When a wheeled laboratory machine is moved, its mains cord should hang coiled on the back. A holder is needed for it, 600 a year.

- The cord is 9.6 mm in diameter and hangs in three turns side by side, about 45 mm deep in all with the slack between them, each turn about 90 mm across.
- The holder goes on a vertical 1.2 mm steel panel with two 4.2 mm tapping screws, one 25 mm below the other.
- A guard elsewhere on the panel stands out 117 mm; the holder must not reach further.
- The coil must not slip off while the machine rolls over door sills.
- Allow for a 100 N downward tug at the outer end.
- It is wiped with ethanol, and must have no sharp edges that could cut the cord.

This is a small bracket loaded in bending, so one strip with two bends will do. I cut it from 4 mm DC01, bend it, tumble it to take off the edges that would mark the cord, and powder-coat it.

The strip is 30 mm wide. Its arm stands 60 mm out from the panel, well short of the guard, and leaves 56 mm between the panel and the upturned end for the 45 mm coil. The end rises 25 mm above the arm's centre, more than two cord diameters, so a jolt doesn't shake the coil off. The bends have a 4 mm inside radius.

The back plate runs 55 mm down, with 4.5 mm holes 20 and 45 mm below the arm. The long plate lets its lower edge press on the thin panel and keeps the screw pull low.

A 100 N tug at the end gives about 100 × 56 / 68 = 82 MPa beside the upper screw hole, against DC01's lowest yield of 140 MPa.

The part in OpenSCAD (millimetres):

```openscad
// Cord hook. On the rear panel.

$fn = 96;

HOOK_T = 4;
WIDTH = 30;
DEPTH = 60;
BOTTOM = -55;
TOP = 25;
HOLE_R = 2.25;
eps = 0.01;

function arc(centre, r, from, to, steps = $fn / 4) =
    [for (i = [0 : steps])
        let (a = from + (to - from) * i / steps)
        centre + r * [cos(a), sin(a)]];

// The section of bent sheet, with inner bend radius r.
module strip(t, r = HOOK_T) {
    low = [r + t, -r - t / 2];
    high = [DEPTH - r - t, r + t / 2];

    polygon(concat(
        [[0, BOTTOM]],
        arc(low, r + t, 180, 90),
        arc(high, r, -90, 0),
        [[DEPTH - t, TOP], [DEPTH, TOP]],
        arc(high, r + t, 0, -90),
        arc(low, r, 90, 180),
        [[t, BOTTOM]]
    ));
}

module hook() {
    difference() {
        rotate([90, 0, 90])
            linear_extrude(height = WIDTH, center = true)
                strip(HOOK_T);

        for (z = [20, 45])
            translate([0, -eps, -z])
                rotate([-90, 0, 0])
                    cylinder(r = HOLE_R, h = HOOK_T + 2 * eps);
    }
}

hook();
```
